Please design the joint between the tray's bearer and the mast. There is one on each side; this is the left. Take x from the robot's middle, y forward from the post's front face, and z from the floor, in mm.

The post is steel, 30 wide, centred on x 70, with M8 bolts through it at z 945 and 1,030. The bearer is a 25 x 25 x 3 tube in aluminium 6061. It runs forward from the post's face with its outer side at x 51, from z 921 to 946. It misses the post, so the joint has to reach across. The chest's shell leaves 65 of depth in front of the post.

The worst load is 40 kg on the tray's front corner, 331 ahead of the post. Count all of it on one side: 130 N m. The tray must come off for transport. Indoors, under covers; 24 a year.

An angle solves the offset: one leg lies along the bearer's side, the other across the post's front. Stock 6061-T6 angle, 50 x 30 x 5, is sawn to 125 and welded to the tube.

It stands upward from the bearer, so the load pulls on the upper bolt, 105 above the plate's foot: 130 / 0.105 = 1,240 N. Just above the bearer the 50 mm leg sees 1,240 x 84 / 2,083 = 50 MPa; beside a weld this alloy keeps about 96. The bolt also bends the other leg, 14 from its root: 1,240 x 14 / 167 = 104 MPa over a 40 mm strip. That place is far from the weld and keeps its full 240.

The holes are Ø10 and drilled after welding, which leaves 1 mm round the bolt. They lie 20 from each end, so the same piece, turned end for end, fits the right side.

The part in FreeCAD (millimetres):

```python
"""Knee plate. An angle along Z: its web is welded to a bearer, and its flange lies on the front of a post.

X = 0 is the bearer's outer side, and Y runs forward from the post's front face.
The left piece is drawn upside down: Z = 0 is its upper end, 1,050 above the floor.
"""

import FreeCAD as App
import Part
from FreeCAD import Vector

BEARER = 25
BEARER_X = 38.5
KNEE, KNEE_END, KNEE_HOLE, KNEE_BOLT_Z = (30, 50, 5), 20, 10, (945, 1030)  # an angle: flange, web, wall
POST_X = 70

KNEE_L, KNEE_HOLE_X = KNEE_BOLT_Z[1] - KNEE_BOLT_Z[0] + 2 * KNEE_END, POST_X - BEARER_X - BEARER / 2
KNEE_HOLES = [(KNEE_HOLE_X, 0, z) for z in (KNEE_END, KNEE_L - KNEE_END)]

flange, web, wall = KNEE
angle = Part.makeBox(flange, wall, KNEE_L).fuse(Part.makeBox(wall, web, KNEE_L)).removeSplitter()
for x, y, z in KNEE_HOLES:
    angle = angle.cut(Part.makeCylinder(KNEE_HOLE / 2, 3 * wall, Vector(x, y - wall, z), Vector(0, 1, 0)))

result = angle
Part.show(result)
```
